Design the body of a swinging thumb base for a robot hand. x runs along the swing axis, which lies at y = 0, z = −4.5; y points to the thumb.

- On top, at z = −1: a rubber layer and a back plate with 2.4 mm pegs at (66, 22), (40, 4.6), (54, 9) and (40, 31), reaching z = −3.8, plus two 4.9 mm behind the thumb joint, 5.75 mm either side, reaching only z = −2.8.
- Actuator: case 34.5 × 15 mm, centred at (33, 17), turned 22°, bottom at z = −13.5. Its 6 × 5 mm rod, at z = −6, moves 20 mm. Its rear eye, 21.75 mm behind centre, seats at z = −6 for an M2.5 screw.
- Underneath, at z = −13.5: a 2 mm cover on two M2 screws at (21.6, 23.9) and (36.4, 29.8), which need inserts.
- Thumb joint: (76.6, 37.6), heading 18°, 17 mm wide; your side gives half of its 100° closing.
- Palm lug: x = 0.4 to 6.5, with a 3 mm pin to x = 10.5.
- Steel lock leaf: x = 59.6 to 62.6, from the axis to y = 21, z = −7.5 to −3. The palm's tab follows at x = 63.

The line pulls 45 N; the lock holds 1.1 N·m. Five a year, indoors.

So many pockets in one small body suit a print in ABS, laid on its top face so that they open upward.

Beside the swing axis it is a 4 mm slab. Round the actuator it is 12.5 mm deep, with about 1.6 mm of wall on the palm side of the case. The opening leaves 0.1 mm in front of the case and 0.3 mm behind, so the line draws the case against the front wall. The rod gets a channel 6.8 mm wide.

On the swing axis a lug 4.5 mm long turns on the pin in a 3.3 mm hole. The leaf's tail is cemented in a pocket from y = 12.5 mm on; nearer the axis the plastic is cut away for the palm's tab, so none lies in the clamp.

A 50° bevel under the thumb joint is this side's closed stop. For the back's pegs, one 2.8 mm hole and one 3.6 mm slot locate; the other holes are 3.1 mm at the joint and 3.4 mm elsewhere, so print scatter cannot jam them.

CAD program (FreeCAD, mm):

```python
"""Thumb base frame."""

import math
import FreeCAD as App
import Part
from FreeCAD import Vector

PLAY = 0.2
INSERT_DEPTH = {3: 5, 2: 4}
CORE_T = 2
FRAME_Z = -13.5
COVER_T = 2
CORE_Z = CORE_T / 2
PEG_EDGE = 2.75
CLOSE_HOLE = 2.8
KNUCKLE_HOLE = 3.1
FRAME_HOLE = 3.4
FRAME_SLOT = 3.6
THUMB = dict(width=17, bevel=50, peg=4.9)
DIGITS = {   # first joint (x, y, heading), actuator (x, y, heading)
    "thumb": ((76.6, 37.6, 18), (33, 17, 22)),
}
HINGE_Z = -4.5
LUG_R = 3.4
THUMB_LUG = (7, 11.5)
TAB_S = 63
SERRATED_T = 0.4
LEAF_T, LEAF_L, LEAF_TAIL, LEAF_POCKET = 3, 21, (-3, 1.5), 12.5   # the thumb base's steel leaf; its tail lies in a pocket from 12.5 on
LEAF_S = TAB_S - SERRATED_T - LEAF_T
THUMB_PEGS = [(66, 22), (40, 4.6), (54, 9), (40, 31)]     # the first and the last locate
THUMB_SCREWS = [(-8, 10.7), (8, 10.6)]                    # from the actuator's middle
ACT_L = 34.5
ACT_W = 15
ACT_EYE = 4.5
ACT_LUG_Z = -6
STROKE, ROD_W, ROD_H, ROD_Z = 20, 6, 5, -6


def flat(x, y, heading):
    return App.Placement(Vector(x, y, 0), App.Rotation(Vector(0, 0, 1), heading))


def placed(shape, at):
    return shape.transformed(at.toMatrix())


def block(x0, x1, y0, y1, z0, z1):
    return Part.makeBox(x1 - x0, y1 - y0, z1 - z0, Vector(x0, y0, z0))


def rod(d, z0, z1, x=0, y=0):
    return Part.makeCylinder(d / 2, z1 - z0, Vector(x, y, z0))


def prism(points, direction):
    return Part.Face(Part.makePolygon(points + points[:1])).extrude(direction)


def insert_hole(d, x, y):
    """For a heat-set insert that goes in from below, with room for the screw's tip."""
    return rod(d + 1, FRAME_Z, FRAME_Z + INSERT_DEPTH[d] + 1.5, x, y)


def joint_pegs(sizes, x):
    return [(x, side * (sizes["width"] / 2 - PEG_EDGE)) for side in (-1, 1)]


def peg_holes(pegs, slot, wide, knuckles, depth):
    """A close hole for the first peg, and a slot towards it for the last, locate a back; the other pegs stand clear in their glue."""
    (x0, y0), *others, (x1, y1) = pegs
    r, h = CLOSE_HOLE / 2, (slot - CLOSE_HOLE) / 2
    outline = Part.Wire([
        Part.LineSegment(Vector(-h, -r, -depth), Vector(h, -r, -depth)).toShape(),
        Part.Arc(Vector(h, -r, -depth), Vector(h + r, 0, -depth), Vector(h, r, -depth)).toShape(),
        Part.LineSegment(Vector(h, r, -depth), Vector(-h, r, -depth)).toShape(),
        Part.Arc(Vector(-h, r, -depth), Vector(-h - r, 0, -depth), Vector(-h, -r, -depth)).toShape(),
    ])
    heading = math.degrees(math.atan2(y1 - y0, x1 - x0))
    holes = [placed(Part.Face(outline).extrude(Vector(0, 0, depth)), flat(x1, y1, heading))]
    for d, places in ((CLOSE_HOLE, [(x0, y0)]), (wide, others), (KNUCKLE_HOLE, knuckles)):
        holes += [rod(d, -depth, 0, x, y) for x, y in places]
    return holes


def bevel(sizes, reach=FRAME_Z - COVER_T - 1):
    """The notch under a joint, which closes as the joint bends."""
    slope, land = math.tan(math.radians(sizes["bevel"])), -1.9
    half = sizes["width"] / 2 + 3
    side = [(0.1 - land * slope, 0), (0.1 - land * slope, land), (0.1 - reach * slope, reach)]
    outline = [(-x, z) for x, z in side] + side[::-1]
    return prism([Vector(x, -half, z) for x, z in outline], Vector(0, 2 * half, 0))


def knuckle(digit):
    return flat(*DIGITS[digit][0])


def actuator(digit):
    return flat(*DIGITS[digit][1])


def xy(at, x, y):
    p = at.multVec(Vector(x, y, 0))
    return p.x, p.y


def knuckle_pegs(digit):
    return [xy(knuckle(digit), *p) for p in joint_pegs(THUMB, -THUMB["peg"])]


def case_opening():
    """Most of the play lies behind: the tendon draws a case against the wall towards its knuckle, so its pull never crosses the opening."""
    length, width = ACT_L + 2 * PLAY, ACT_W + 2 * PLAY
    return block(-PLAY / 2 - length / 2, -PLAY / 2 + length / 2, -width / 2, width / 2, FRAME_Z, 0)


def actuator_ways():
    """Under the core: the rod's channel, and the seat of the rear lug with its insert."""
    eye = -ACT_L / 2 - ACT_EYE
    return [
        block(0, ACT_L / 2 + STROKE + 11, -ROD_W / 2 - 0.4, ROD_W / 2 + 0.4, FRAME_Z, ROD_Z + ROD_H / 2 + 1.1),
        block(eye, 0, -3.8, 3.8, FRAME_Z, ACT_LUG_Z),
        rod(7.6, FRAME_Z, ACT_LUG_Z, eye),
        rod(3.5, ACT_LUG_Z, 0, eye),
    ]


def lug(s0, s1, side):
    top = -HINGE_Z - CORE_Z
    outline = [(0, -LUG_R), (0, LUG_R), (side, top), (side * 6, top), (side * 6, 0)]
    arm = prism([Vector(s0, y, z) for y, z in outline], Vector(s1 - s0, 0, 0))
    return Part.makeCylinder(LUG_R, s1 - s0, Vector(s0, 0, 0), Vector(1, 0, 0)).fuse(arm).removeSplitter()


THUMB_HEEL, THUMB_CORNER, THUMB_WEB, THUMB_NOTCH = (1, 4), (15.5, 25), (65.5, 2.5), 2.5


def thumb_plan(edge, short, z0):
    """The thumb base, from z0 up to the core: x along its hinge, y away from it. edge: how near this layer comes to the hinge."""
    half, at = THUMB["width"] / 2, knuckle("thumb")
    lobe = (THUMB_WEB[0] + 1.3 * (THUMB_WEB[1] - edge), edge)
    outline = [(THUMB_HEEL[0], edge), lobe, THUMB_WEB, xy(at, -10, -half), xy(at, -short, -half), xy(at, -short, half), THUMB_CORNER, THUMB_HEEL]
    plan = prism([Vector(x, y, z0) for x, y in outline], Vector(0, 0, -CORE_Z - z0))
    corner = max(plan.Edges, key=lambda e: e.BoundBox.YMin)
    return plan.makeFillet(1.5, [corner])


def thumb_deep_plan():
    x, y = -27, -ACT_W / 2 - 1.8
    around = block(x, x + 100, y, y + 40, FRAME_Z - 1, 0)
    x, y = ACT_L / 2 + 1.8, -ROD_W / 2 - 2
    beside = block(x, x + 50, y - 20, y, FRAME_Z - 1, 0)
    at = actuator("thumb")
    return thumb_plan(1.5, THUMB_NOTCH, FRAME_Z).common(placed(around, at)).cut(placed(beside, at))


hinge = Vector(0, 0, HINGE_Z)
part = thumb_plan(1.5, THUMB_NOTCH, -CORE_Z - 4).fuse(thumb_deep_plan()).removeSplitter()
for shape in (
    lug(*THUMB_LUG, 1),
    block(LEAF_S - 2, LEAF_S + LEAF_T + 2, LEAF_POCKET, LEAF_L + 4, LEAF_TAIL[0] - 2, 0),
):
    part = part.fuse(shape.translated(hinge)).removeSplitter()

s0, s1, under, over = LEAF_S - PLAY / 2, LEAF_S + LEAF_T + PLAY / 2, LEAF_TAIL[0] - PLAY / 2, LEAF_TAIL[1] + PLAY / 2
cuts = [shape.translated(hinge) for shape in (
    block(s0, s1, 0, LEAF_L + PLAY, under, over),
    # room for the palm's lug and tab
    block(-10, THUMB_LUG[0], -1, LUG_R + 0.4, -10, 5),
    block(s0, 80, -1, 6.5, -10, 5),
    block(s0, 80, 0, LEAF_POCKET, -10, over),
    Part.makeCylinder(3.3 / 2, THUMB_LUG[1] - THUMB_LUG[0], Vector(THUMB_LUG[0], 0, 0), Vector(1, 0, 0)),
)]
in_actuator = [case_opening()] + actuator_ways() + [insert_hole(2, x, y) for x, y in THUMB_SCREWS]
cuts += [placed(shape, actuator("thumb")) for shape in in_actuator]
cuts.append(placed(bevel(THUMB), knuckle("thumb")))
cuts += peg_holes(THUMB_PEGS, FRAME_SLOT, FRAME_HOLE, knuckle_pegs("thumb"), 5)
for shape in cuts:
    part = part.cut(shape)

result = part.removeSplitter()
Part.show(result)
```
